- Joins the plus end of one AA cell to the minus end of its neighbour in a toy's moulded ABS battery bay.
- Datum: the bay's end wall and its roof. The cells' axes are 15 mm apart and 12.4 mm below the roof.
- The plus pip ends 4.1 mm from the wall, the flat minus end 3.6 mm from it.
- A slot against the wall, open from below, is 28 mm wide. It is 0.2 mm deep for the first 3 mm below the roof and 1 mm deep further down. The door is 21 mm below the roof.
- An apron hangs in front of the plus leaf only, down to 9.2 mm below the roof, with its back 3.8 mm and its front 5.3 mm from the wall. The contact must reach the pip below it. A reversed cell's flat end stops against the apron's front and must not touch the leaf.
- At least 1 N on each cell. Cells slide past it when they are changed.
- Pushed in by hand, without solder. Two in each toy, 400,000 a year.

The slot takes 0.2 mm strip, so I use nickel-plated spring steel from a progressive die. Two leaves, 7 mm wide, are cut free inside one plate, which also carries the current between them. Barbs stand 0.3 mm out at each side, where the slot is tight, and bite into its ends.

A leaf is about 10.2 mm long from its bend to its crest. Its stiffness is 200,000 x 7 x 0.2³ / (4 x 10.2³) = 2.6 N/mm. It is drawn as it lies against the pip. Free, it is set about 0.8 mm further out, which gives the pip 2.1 N. The flat end sits 0.5 mm deeper and gets 3.4 N, so one leaf shape does for both.

These figures are for a cell 50.3 mm long. An AA cell may be as short as 49.2 mm, and then floats between its two leaves, which are alike. Of their 0.8 + 1.3 = 2.1 mm of bend 1.0 mm is left, so each presses with 0.5 x 2.6 = 1.3 N. The free crest is 4.9 mm from the wall, 0.4 mm short of a reversed cell's flat end.

Even free, the leaf is still under 3.5 mm from the wall where it passes the apron. Beyond the crest its tip turns back at 35 degrees, so that a cell rides over it. The bends have a 0.8 mm inside radius, four times the thickness.

The model, in OpenSCAD:

```openscad
// Bridge contact, laid flat: X runs down from the bay's roof, Z from its end wall toward the cells, and Y = 0 is midway between the two cells.

$fn = 96;

EPS = 0.01;

CELL_LONG = 50.3;
CELL_PITCH = 15;
CELL_Z = 13.6;
BAY_LONG = 58;
BAY_TOP = 26;
CELL_SHIFT = 0.25;

STRIP = 0.2;
STRIP_BEND = 0.8;
CONTACT_LONG = 19.5;
CONTACT_WIDE = 13;
EYE = 1.6;

LEAF_WIDE = 7;
LEAF_GAP = 1;
LEAF_START = 2.2;
LEAF_WINDOW = 17.4;
BARB = 0.3;

function polar(radius, angle) = radius * [cos(angle), sin(angle)];
function heading(a, b) = atan2(b[1] - a[1], b[0] - a[0]);
function reversed(points) = [for (i = [len(points) - 1 : -1 : 0]) points[i]];

// Arc that rounds corner b between a and c, shifted to the left of the path by side.
function bend(a, b, c, radius, side = 0) =
    let (
        start = heading(a, b),
        turn = heading(b, c) - start,
        way = sign(turn),
        centre = b + way * polar(radius / cos(turn / 2), start + turn / 2 + 90),
        steps = ceil($fn * abs(turn) / 360)
    )
    [for (i = [0 : steps]) centre - way * polar(radius - way * side, start + turn * i / steps + 90)];

// The leaf's centre line in X and Z; its root overlaps the plate.
LEAF_CREST = [BAY_TOP - CELL_Z, (BAY_LONG - CELL_LONG) / 2 + CELL_SHIFT];
LEAF_DROP = polar(2.8, -35);
LEAF = [
    [LEAF_START - EPS, STRIP / 2],
    [3, STRIP / 2],
    LEAF_CREST,
    LEAF_CREST + LEAF_DROP
];

BRIDGE_LEAVES = [-CELL_PITCH / 2, CELL_PITCH / 2];
BRIDGE_EYE = 5;

// Outline of a contact's flat plate, with barbs for its slot.
module contact_plate(leaves) {
    half = CONTACT_WIDE / 2 + leaves[len(leaves) - 1];
    side = [
        [0, half - 0.6],
        [2, half + BARB],
        [2.5, half + BARB],
        [2.7, half - 0.5],
        [4.5, half],
        [CONTACT_LONG, half]
    ];
    rounded = concat(
        bend([0, 0], side[0], side[1], 0.3),
        [for (i = [1 : 4]) side[i]],
        bend(side[4], side[5], [CONTACT_LONG, 0], 1)
    );
    polygon(concat([for (p = rounded) [p[0], -p[1]]], reversed(rounded)));
}

// One face of the strip, shifted from its centre line by side.
function leaf_face(corners, side) =
    let (last = len(corners) - 1)
    concat(
        [corners[0] + polar(side, heading(corners[0], corners[1]) + 90)],
        [for (i = [1 : last - 1])
            each bend(corners[i - 1], corners[i], corners[i + 1], STRIP_BEND + STRIP / 2, side)],
        [corners[last] + polar(side, heading(corners[last - 1], corners[last]) + 90)]
    );

module leaf(corners, wide) {
    rotate([90, 0, 0])
        linear_extrude(height = wide, center = true)
            polygon(concat(
                leaf_face(corners, -STRIP / 2),
                reversed(leaf_face(corners, STRIP / 2))
            ));
}

module contact(leaves, eye) {
    linear_extrude(height = STRIP)
        difference() {
            contact_plate(leaves);
            translate([eye, 0])
                circle(d = EYE);
            // windows
            for (y = leaves)
                translate([(LEAF_START + LEAF_WINDOW) / 2, y])
                    square([LEAF_WINDOW - LEAF_START, LEAF_WIDE + 2 * LEAF_GAP], center = true);
        }
    for (y = leaves)
        translate([0, y, 0])
            leaf(LEAF, LEAF_WIDE);
}

contact(BRIDGE_LEAVES, BRIDGE_EYE);
```
